Your part is the eye on the upper end of the boom's lift cylinder. Datum is the axis of the pin that joins it to the boom.

The pin is 30 mm and runs across the machine between two lugs whose inner faces are 90 mm apart. It turns in two bronze bushes, 36 mm outside and 35 mm long, that sit in your part. Grease comes out of a hole in the pin at mid-width. The cylinder's rod, 40 mm thick, comes in square to the pin at mid-width, and its flat end lies 29 mm from the axis.

The cylinder pushes with 57 kN at the worst working position and with 100 kN at the relief valve's setting. The boom swings through 100° about the pin, slowly, in rain and dust. One per crane, 60 a year.

The eye carries a heavy push on a short pin, so I make it a thick cross tube, turned from S355 hollow bar, which also welds well to the rod.

It is 88 mm wide, which leaves 1 mm on each side between the lugs. The 36 mm bore takes a bush from each end, and the 18 mm between them is the grease space, right over the pin's outlet. At 57 kN the bushes see 57,000 / (2 × 35 × 30) = 27 MPa, and 48 MPa at the relief setting.

The outside is 64 mm, a 14 mm wall. A flat milled 29 mm from the axis seats the rod and leaves 11 mm of wall under it. The flat is 27 mm wide, so the round rod overhangs it on two sides and forms a natural groove for the weld. Welding pulls the tube out of round, so the bore is finished afterwards.

The model, in CadQuery:

```python
"""Rod eye, drawn upside down: the pin's axis is y, through the origin, and the rod's flat faces up, +z."""

import cadquery as cq

BUSH_D = 36
EYE_D = 64
EYE_H = 29
ROD_EYE_W = 88

width = ROD_EYE_W

part = (
    cq.Workplane("XZ")
    .circle(EYE_D / 2)
    .circle(BUSH_D / 2)
    .extrude(width / 2, both=True)
    .faces("|Y")
    .edges()
    .chamfer(0.5)
)

flat = (
    cq.Workplane("XY")
    .workplane(offset=EYE_H)
    .rect(EYE_D + 2, width + 2)
    .extrude(EYE_D / 2)
)

result = part.cut(flat)
```
